In an emergency a pull on a wire has to free a folding link on a subsea clamp. Until then this part keeps the link in place; in normal work it carries no load. The link has two steel cheeks, 4 mm thick and 12.5 mm apart, with 6 mm reamed holes. Between them sits a sharp-edged steel bush, 12 mm long with a 6.5 mm bore, that belongs to the lever. The part has to give way between cheek and bush, on both sides at once, at about 2.1 kN. All other pins nearby are 8 mm, but an M6 steel bolt, 30 mm long, holds the two cheeks together. It is replaced after every release, at sea, by someone with pliers. Allow for four fitted a year, plus spares, in sea water.

The breaking load has to come from a machined size and a known metal. The pin is turned from one certified bar of phosphor bronze, which stands sea water and is softer than the steel that cuts it.

Two round-bottomed necks, 2 mm in diameter and 1.2 wide, set the load: 2 × 3.14 mm² × about 335 MPa = 2.1 kN. Sample pins from each bar must confirm that strength. With the head seated, the necks lie 4.1 and 16.4 mm below it, centred on the 0.25 mm gaps between cheeks and bush, so they shear rather than bend.

The rest is 5.96 mm in diameter, a close fit in the cheeks and loose in the bush. An 8 mm pin can't be put in by mistake. An M6 steel bolt can, and it would hold several times 2.1 kN and block the release, so the link must be marked "bronze pin only" beside the hole.

A 10 mm head stops it on one side. On the other a 2 mm cross hole, 4.4 mm from the end, takes a split pin that pliers can fit. A hole 3.5 mm from the end, as in the 8 mm pins, would let the pin slide about 1.2 mm off its seat: the full 5.96 mm section would then reach about 0.5 mm past the gaps, and the pin could hold well over 2.1 kN. At 4.4 mm the hole starts 0.1 mm beyond the cheek, which leaves about 0.3 mm of play and keeps the necks across the gaps. The tip is chamfered to enter easily.

The part in build123d (millimetres):

```python
"""Shear pin. Keeps the trip link on its stop; it breaks at its round-bottomed necks under about 2.1 kN. The 8 mm pins nearby don't fit its holes."""

from collections import namedtuple
from build123d import *

PITCH = {3: 0.5, 4: 0.7, 5: 0.8, 6: 1.0, 8: 1.25, 10: 1.5}
CLEVIS_HEAD_T = 3

SPLIT_D = 2
TRIP_T = 4
TRIP_GAP = 12.5
TRIP_PIN_L = 26
SHEAR_D = 6
SHEAR_HEAD_D = 10
SHEAR_PLAY = 0.04
SHEAR_NECK_D = 2
SHEAR_NECK_W = 1.2
SHEAR_END = 4.4  # from the tip to the split pin's hole, which keeps the necks across the gaps
SHEAR_BUSH_L = 12
TRIP_W = TRIP_GAP + 2 * TRIP_T
UP = (Align.CENTER, Align.CENTER, Align.MIN)
Bore = namedtuple("Bore", "at along d depth kind blind pitch", defaults=("drill", False, None))


def at(origin, z=(0, 0, 1), x=None):
    return Plane(origin, x_dir=x, z_dir=z).location


def drill(bores):
    """Cuts holes into the part that is being built."""
    for b in bores:
        with Locations(at(b.at, b.along)):
            Cylinder(b.d / 2, b.depth, align=UP, mode=Mode.SUBTRACT)
            if b.kind == "tap" and b.blind:
                pitch = b.pitch or PITCH[b.d]
                Cylinder((b.d - pitch) / 2, b.depth + 3 * pitch, align=UP, mode=Mode.SUBTRACT)


def turned(*outline):
    """Revolves an outline of (diameter, z) into the part that is being built."""
    with BuildSketch(Plane.XZ) as section:
        Polygon(*[(d / 2, z) for d, z in outline], align=None)
    revolve(section.sketch, Axis.Z)


SHEAR_BORE = Bore((0, -SHEAR_D / 2, SHEAR_END - TRIP_PIN_L), (0, 1, 0), SPLIT_D, SHEAR_D)
SHEAR_NECKS = [-TRIP_W / 2 + s * (TRIP_GAP + SHEAR_BUSH_L) / 4 for s in (1, -1)]

d = SHEAR_D - SHEAR_PLAY
with BuildPart() as pin:
    turned((0, CLEVIS_HEAD_T), (SHEAR_HEAD_D, CLEVIS_HEAD_T), (SHEAR_HEAD_D, 0), (d, 0), (d, 0.8 - TRIP_PIN_L), (d - 1.6, -TRIP_PIN_L), (0, -TRIP_PIN_L))
    with BuildSketch(Plane.XZ) as necks:
        with Locations(*[((SHEAR_NECK_D + d) / 2, z) for z in SHEAR_NECKS]):
            SlotOverall(d, SHEAR_NECK_W)
    revolve(necks.sketch, Axis.Z, mode=Mode.SUBTRACT)
    drill([SHEAR_BORE])

result = pin.part
```
